The body of a stepper motor grips a laminated steel core, 122.04 to 122.15 mm across and 141 mm long, whose front face lies 20 mm behind the body's front end, and must hold it against 32 N m when everything is 80 K warmer. Aluminium end pieces 128 mm across close it 192 mm apart, with spigots of 122.48 mm at the front and 119.98 mm at the rear, each 4 mm long, clamped by 16 kN in all. Measured from the front end, a connector base is held by two M4 screws 34 mm apart at 178 mm, its leads pass a 13 mm grommet at 180.5 mm, an M4 earth terminal sits at 168.25 mm, and 2 mm clocking pins stand at 2.5, 23 and 189.5 mm, a quarter turn from the connector; 1,500 a year.

The warm grip picks the material. Over 80 K an aluminium body would grow about 0.11 mm more than the core, which is more than the nominal 0.08 mm of interference. Mild steel grows with the core, so a shrink fit holds.

I turn it from thick-walled tube and grind the core's seat to 122 mm, 0 to 0.025 mm over, so that the smallest core keeps 0.015 mm of interference. That presses with about 0.9 MPa and, at a friction of 0.1, holds 0.1 × 0.9 × π × 122 × 139 × 61 / 1000 = 290 N m, as the last 2 mm of the core lie over a relief. The seat leaves a 3 mm wall. Behind the core the bore steps in to 120 mm, which gives a 1 mm shoulder for the core to stop against, and a 4 mm wall for the M4 threads of the connector base. If seat and shoulder met in a sharp corner, a grinding wheel couldn't cut it, and the core would stop on the radius it leaves. So the seat ends in a relief, 2 mm wide and 0.2 mm deep, over which the wall is 2.8 mm. The tool that turns it has a nose radius of 0.2 mm at most, so that the core clears that radius too.

At the front the bore opens to 122.5 mm for 5 mm, so the core passes the register without touching it. The front register and the last 5 mm of the rear bore are ground last, in one chucking with the core's own bore, because both spigots locate the rotor. The earth terminal gets a flat 9 mm seat, which stays unpainted. So do the tube's end faces and the pads under the connector base, because the end pieces and the base are earthed through them. The wall is thinnest at the front register, 2.75 mm, where the 16 kN clamp puts in only 16,000 / (π × 125.25 × 2.75) = 15 MPa. The fits load the wall more. Over 80 K the aluminium spigot outgrows the front register by 0.11 mm; with no play to start with, that stretches it to at most 210,000 × 0.11 / 122.5 = 189 MPa. The largest core stretches the 3 mm wall to about 210,000 × 0.15 / 122 × 0.75 = 194 MPa, as the core itself gives by about a quarter of the fit. Both stay under the 235 MPa at which S235 yields.

The model, in build123d:

```python
"""Housing tube. z = 0 is its front end. The core goes in from there, down to the shoulder.

Stations (_at) are measured from the motor's mounting face, 19 mm ahead of the front end, and are negative toward the rear.
"""

from build123d import *

plate_t = 14
collar_len = 5
body_d = 128
body_len = 230
cover_len = 19
tube_len = body_len - cover_len - plate_t - collar_len
tube_at = -plate_t - collar_len
cover_at = tube_at - tube_len
edge_break = 0.3
lead_in = 0.5
sheet_t, sheets = 0.5, 282
core_len = sheets * sheet_t
core_at = -39
core_d = 122
core_relief_w, core_relief = 2, 0.2  # at the shoulder, for the grinding wheel; turned with a nose radius of 0.2 at most
clock_d = 2
clock_angle = -90
clock_back = 2.5  # from the tube's ends
clock_at = [core_at - 3, tube_at - clock_back, cover_at + clock_back]
spigot_len = 4
front_bore, rear_bore = 122.5, 120  # the registers
connector_at = -197
ear_pitch = 34
ear_screw_d = 4
lead_hole, lead_hole_at = 13, connector_at - 2.5  # for the grommet; the plug on the leads' inner end goes through first
earth_at = connector_at + 9.75
earth_d = 4
earth_seat_d = 9
earth_seat = body_d / 2 - 0.3


def turned(points):
    """The half section of a round piece, from (radius, z) corners."""
    with BuildSketch(Plane.XZ) as section:
        Polygon(*points, align=None)
    return section.sketch


tube_shoulder = core_at - core_len - tube_at
tube_port = connector_at - tube_at
register_len = spigot_len + 1

with BuildPart() as tube:
    revolve(turned([
        (front_bore / 2 + lead_in, 0), (body_d / 2 - edge_break, 0), (body_d / 2, -edge_break),
        (body_d / 2, edge_break - tube_len), (body_d / 2 - edge_break, -tube_len),
        (rear_bore / 2 + lead_in, -tube_len), (rear_bore / 2, lead_in - tube_len),
        (rear_bore / 2, tube_shoulder), (core_d / 2 + core_relief, tube_shoulder),
        (core_d / 2 + core_relief, tube_shoulder + core_relief_w), (core_d / 2, tube_shoulder + core_relief_w),
        (core_d / 2, -register_len - 2 * lead_in),
        (front_bore / 2, -register_len), (front_bore / 2, -lead_in)]), Axis.Z)
    with BuildSketch(Plane.YZ):
        with Locations((0, lead_hole_at - tube_at)):
            Circle(lead_hole / 2)
        with Locations((0, earth_at - tube_at)):
            Circle(earth_d / 2)
        with Locations((0, tube_port)), GridLocations(ear_pitch, 0, 2, 1):
            Circle(ear_screw_d / 2)
    extrude(amount=body_d, mode=Mode.SUBTRACT)
    with BuildSketch(Plane.YZ.offset(earth_seat)):  # a bare, flat seat for the earth terminal
        with Locations((0, earth_at - tube_at)):
            Circle(earth_seat_d / 2)
    extrude(amount=body_d, mode=Mode.SUBTRACT)
    with BuildSketch(Plane.YZ.rotated((0, 0, clock_angle))):
        with Locations(*[(0, z - tube_at) for z in clock_at]):
            Circle(clock_d / 2)
    extrude(amount=body_d, mode=Mode.SUBTRACT)

result = tube.part
```
